A cooling fan at the foot of a UV lamp column blows down through the floor of the column. Stray UV from above must not fall straight through the fan into the base. Design a cover that stops it and still lets the fan breathe.

Take the fan's axis at the mounting plate as datum, with y across. The fan is 80 mm square and 25 mm high; its screw heads reach 27.2 mm. Its round opening is 76 mm, with a 32 mm hub. The plate has M4 threads at y = ±57 on the fan's centreline. The fan is mounted first.

The cover carries no load but the air's. It sits in stray UV-C and warm air at up to perhaps 60 °C. The number needed is 20 a year.

The fan's free area is π/4 × (76² − 32²) = 37 cm², and the air inlet should not be smaller. A simple bridge over the fan, open at both ends, gives that.

The roof's inner face is 48 mm above the plate, 23 mm above the fan. The bridge is 86 mm wide inside, so its two ends offer 2 × 86 × 23 mm = 40 cm². The walls clear the fan by 3 mm on each side. The roof is 80 mm long and covers the whole frame, so no light falls straight down. Slanting light can still enter at the ends, where blades and dark walls take most of it. What gets through has to be measured.

I fold it from 2 mm 5052 with four bends and powder coat it black to absorb UV. Each foot has one 5.5 mm hole at y = ±57, outside the walls where a driver reaches it.

The model, in CadQuery:

```python
"""Light baffle."""

import cadquery as cq

SHEET = 2
FAN = 80
BAFFLE_H, BAFFLE_SCREW_Y = 48, 57
CLEAR = {3: 3.4, 4: 4.5, 5: 5.5, 6: 6.6, 8: 9}

half, foot = FAN / 2 + 3, BAFFLE_SCREW_Y + 8
top = BAFFLE_H + SHEET


def is_bend(edge):
    return abs(edge.Center().y) < foot - 1


def is_outside(edge):
    """On the underside of the feet or on the very top."""
    z = edge.Center().z
    return min(z, top - z) < SHEET / 2


baffle = (
    cq.Workplane("YZ")
    .polyline([
        (-foot, 0), (-half, 0), (-half, BAFFLE_H),
        (half, BAFFLE_H), (half, 0), (foot, 0),
        (foot, SHEET), (half + SHEET, SHEET), (half + SHEET, top),
        (-half - SHEET, top), (-half - SHEET, SHEET), (-foot, SHEET),
    ])
    .close()
    .extrude(FAN / 2, both=True)
)

# inside, then outside radii of the bends
baffle = baffle.edges("|X").filter(lambda e: is_bend(e) and not is_outside(e)).fillet(SHEET)
baffle = baffle.edges("|X").filter(lambda e: is_bend(e) and is_outside(e)).fillet(2 * SHEET)

screw_holes = (
    cq.Workplane("XY", origin=(0, 0, -1))
    .pushPoints([(0, BAFFLE_SCREW_Y), (0, -BAFFLE_SCREW_Y)])
    .circle(CLEAR[5] / 2)
    .extrude(SHEET + 2)
)

result = baffle.cut(screw_holes)
```
